Water must not run down past the two connectors in a radar's lid onto the circuit board below. Each connector is soldered to a board under the lid and pokes up through it. Datum: lid's underside on the connector's axis.

- Lid: 1 mm aluminium with an 8.3 mm hole.
- Connector: M8 thread through the hole. Below it, a flat round shoulder of 12 mm faces the lid, 1.2 mm under the datum.
- A nut above the lid draws the two together; the board's standoffs fix the 1.2 mm.
- The next connector's axis is 24 mm away.
- Showers, 0 to 40 °C, years outdoors.
- 200 a year, one at each connector.

The gap is fixed at 1.2 mm, so the rubber's thickness sets the squeeze. A 1.5 mm sheet is compressed by 0.3 mm, or 20%. That seals without bending a thin lid much. EPDM stands weather and ozone.

The hole is 8.3 mm, like the lid's, and passes the thread freely. The sealing band on the 12 mm shoulder is then (12 − 8.3) / 2 = 1.85 mm wide. I make the outside 13 mm with 5 mm corners, so the shoulder stays covered if the gasket sits up to half a millimetre off centre.

It is flat, so it is laser-cut from sheet. 200 small pieces don't need a moulding tool.

The part in CadQuery (millimetres):

```python
"""Port gasket. Squeezed between a socket's shoulder and the lid.

Origin on the connector's axis, on the face that lies on the shoulder: 1.2 mm under the lid's underside once squeezed. z points up to the lid; the gasket is drawn unsqueezed.
"""

import cadquery as cq

GAP = 0.3
M8_D = 8
PORT_GASKET = 1.5

length = 13
width = 13
thickness = PORT_GASKET
r = 5
d = M8_D + GAP

result = (
    cq.Workplane("XY")
    .rect(length, width)
    .extrude(thickness)
    .edges("|Z")
    .fillet(r)
    .faces(">Z")
    .workplane(origin=(0, 0, thickness))
    .hole(d)
)
```
